A robot car's sloping lid has one screw, at its front. This piece, under the lid, must hold the rear down and let the lid slide forward and off. Measure along the lid from its front edge, and down from its underside.

- The side walls are 72 mm apart.
- A fixed block stands at each wall, 11 mm deep. Its front face starts 90.5 mm along the lid and leans back 30 degrees going down.
- Two 12 mm brads come through the 4 mm lid, 87.5 mm from its front and 24 mm each side of the centre.
- Leads pass close by: stay behind 80 mm and within 11 mm of the lid.
- A child may lift the whole car by the lid, 9 N.
- Children fit it; 50 a year.

The fixed blocks already lean over whatever is in front of them, so a strip with a matching slanted back is hook enough. No catch or second screw is needed. Pine strip is sawn with that one angled face and cut to length.

The back face keeps 0.2 mm from the blocks, measured along the lid. The lid can then rise only 0.2 / tan 30 = 0.35 mm before the slants bite. A length of 71.2 mm leaves 0.4 mm at each wall.

The brads reach 8 mm below the lid, so the batten is 9 mm high and hides their points. It starts 82 mm along the lid, which gives a top face 8.3 mm wide for glue. That is about 590 mm2, and the 9 N of a lifted car hardly loads it.

The model, in build123d:

```python
"""Lid batten."""

from math import radians, tan
from build123d import *

PLY = 4
BOX_W = 80
INSIDE_W = BOX_W - 2 * PLY
HOOK_AT, HOOK_ANGLE, HOOK_PLAY = 90.5, 30, 0.2
BATTEN_FROM, BATTEN_H, BATTEN_PLAY = 82, 9, 0.8


def hook_at(depth):
    """A point of the lid blocks' undercut, along the lid and so far below it."""
    return HOOK_AT + depth * tan(radians(HOOK_ANGLE)), -depth


BATTEN_SECTION = [(BATTEN_FROM, -BATTEN_H), *[(u - HOOK_PLAY, w) for u, w in (hook_at(BATTEN_H), hook_at(0))], (BATTEN_FROM, 0)]
section = BATTEN_SECTION
length = INSIDE_W - BATTEN_PLAY

with BuildPart() as part:
    with BuildSketch(Plane.YZ):
        Polygon(*section, align=None)
    extrude(amount=length / 2, both=True)

result = part.part
```
